In a 48 V supply three diodes are clamped to one earthed aluminium heat sink, but their metal backs are live at the output. Something must pass the heat and stop the current.

- Diodes: 15.9 wide, from 4.2 to 25.2 mm above the board, centred at x -13, 5 and 23 mm along the sink.
- Each is clamped by an M3 screw, 19 mm above the board. The diode's hole is lined with its moulding, which keeps the earthed screw off the live back.
- The sink's face is flat from the board up to 34 mm, and runs from x -33 to 33.
- Heat: 7 W from two of them, 13 W from the third.
- Sink at about 80 °C.
- Surfaces are as extruded, so small gaps have to be filled.
- Quantity: enough for 40,000 supplies a year.

Heat-conducting silicone sheet insulates and yields into an extruded surface, which a hard ceramic plate would not. One piece under all three diodes is quicker to place than three. It is cut on a steel-rule die.

At 0.3 mm the sheet stays thin for heat. The 13 W diode sheds its heat through its metal back, about 14 x 17 = 238 mm², so with a filled grade of 1.5 W/m K the drop is 13 x 0.0003 / (1.5 x 0.000238) = 11 K.

The outline is 56 x 26 mm with 1 mm corners. It extends past the outer diodes by 2 mm at each end, 1.2 mm below and 3.8 mm above, so no live back faces bare metal at its edge. Three 3.2 mm holes pass the screws. These go in after the diodes, so the pad is first laid with its holes over the sink's tapped ones.

CAD program (FreeCAD, mm):

```python
"""Thermal pad. x = 0 is the sink's middle; y = 0 is the line of the screws, 19 mm above the board, and y runs up."""

import FreeCAD as App
import Part
from FreeCAD import Vector

SINK_SCREWS = [(74, 54.5), (148, 56)]
M3_CLEAR = 3.2
PAD = 0.3
DEVICE_HOLE = 19
PAD_LENGTH = 56
PAD_Z = (3, 29)
SINKS = {  # middle y, turn, length, set-back of the foot, count and length of the fins, its cover screw, foot screws and devices along its own x
    "primary": dict(y=64.5, turn=0, length=73, back=2, fins=(7, 19), screw=SINK_SCREWS[0], feet=(-24, 24), devices={"D1": -24.5, "Q1": -6.5, "D2": 6, "Q2": 18.5, "Q3": 31}),
    "secondary": dict(y=177, turn=180, length=66, back=0, fins=(5, 30), screw=SINK_SCREWS[1], feet=(-21, 11), devices={"D3": 23, "D4": 5, "D5": -13})}

sink = SINKS["secondary"]
pad = Part.makeBox(
    PAD_LENGTH,
    PAD_Z[1] - PAD_Z[0],
    PAD,
    Vector(sink["devices"]["D4"] - PAD_LENGTH / 2, PAD_Z[0] - DEVICE_HOLE, 0),
)
corners = [e for e in pad.Edges if e.BoundBox.XLength < 0.01 and e.BoundBox.YLength < 0.01]
pad = pad.makeFillet(1, corners)
holes = [Part.makeCylinder(M3_CLEAR / 2, PAD, Vector(x, 0, 0)) for x in sink["devices"].values()]

result = pad.cut(holes)
Part.show(result)
```
